- Joins the tube of a robot's upper arm to the shoulder housing.
- Datum: the housing's collar face, z = 0, tube side positive.
- Collar: bore 133, outside 147, 12.5 deep, on a neck 148 across. Twelve M5 screws come in radially at z −6.25, the first 15° from +X. A slot on +X takes a 4 mm dowel at z −3.5.
- Tube: aluminium, 110 outside, 4 wall, starting at z 34 on the same axis.
- Wires pass through the middle.
- Load: up to 475 N·m of bending when the shoulder's brake slips.
- The tube's far end carries the elbow, so both ends must be true to each other.
- 500 a year.

The piece steps from a 133 mm bore down to a 110 mm tube, all round one axis, so I turn it from hollow 6061-T6 bar, which welds to the tube.

A 132.9 spigot enters the collar and a 148 shoulder meets its face. Behind a 6 mm land the outside tapers over 22 mm to the tube's 110. A 101.8 stub, 6 long, centres the tube for welding. Welding distorts, so spigot and shoulder keep stock and are finished in line with the other end afterwards.

The spigot's wall is 10 mm, for nearly two diameters of M5 thread. Under 475 N·m the most loaded screw takes 2 × 475 / (12 × 0.0665) = 1.2 kN in shear. The tube at the weld sees only 14 N/mm². The bore, 113 narrowing to 95.8, leaves ample room for the wires.

The part in OpenSCAD (millimetres):

```openscad
// Upper arm root.

$fn = 96;

SPIGOT_FIT = 0.1;
LEAD_IN = 0.5;

// SEAM_4
seam_d = 148;
seam_spigot = 133;
seam_width = 12.5;
seam_screw = 5;
seam_count = 12;

// SEAM_DOWEL
dowel_d = 4;
dowel_length = 8;
dowel_z = -3.5;

// UPPER_TUBE
tube_d = 110;
tube_wall = 4;

// UPPER_ROOT
land = 6;
flare = 22;
length = 34;
TUBE_STUB = 6;

r = tube_d / 2;
bore = seam_spigot / 2 - 2 * seam_screw;
bore_chamfer = 1;
stub = r - tube_wall - 0.1;
stub_bore = stub - 3;
spigot = (seam_spigot - SPIGOT_FIT) / 2;

// Corners (radius, height)
module tube_end_profile() {
    polygon([
        [bore, -seam_width + bore_chamfer],
        [bore + bore_chamfer, -seam_width],
        [spigot - LEAD_IN, -seam_width],
        [spigot, -seam_width + LEAD_IN],
        [spigot, 0],
        [seam_d / 2, 0],
        [seam_d / 2, land],
        [r, land + flare],
        [r, length],
        [stub, length],
        [stub, length + TUBE_STUB - LEAD_IN],
        [stub - LEAD_IN, length + TUBE_STUB],
        [stub_bore, length + TUBE_STUB],
        [stub_bore, land + flare - 4],
        [bore, 2]
    ]);
}

// Places a hole's mouth on the spigot, with its depth towards the axis.
module radial(angle, z) {
    rotate([0, 0, angle])
        translate([seam_spigot / 2, 0, z])
            rotate([0, -90, 0])
                children();
}

// In a spigot whose shoulder is z = 0 and which lies below it.
module spigot_holes() {
    depth = 2 * seam_screw + 0.5;
    for (k = [0 : seam_count - 1])
        radial((k + 0.5) * 360 / seam_count, -seam_width / 2)
            cylinder(d = seam_screw, h = depth + 0.6);
}

// In a spigot, on the side of +X.
module dowel_hole() {
    depth = dowel_length / 2;
    radial(0, dowel_z)
        rotate_extrude()
            polygon([
                [0, 0],
                [dowel_d / 2, 0],
                [dowel_d / 2, depth],
                [0, depth + 0.6 * dowel_d / 2]  // drill point
            ]);
}

difference() {
    rotate_extrude($fn = 360) tube_end_profile();
    spigot_holes();
    dowel_hole();
}
```
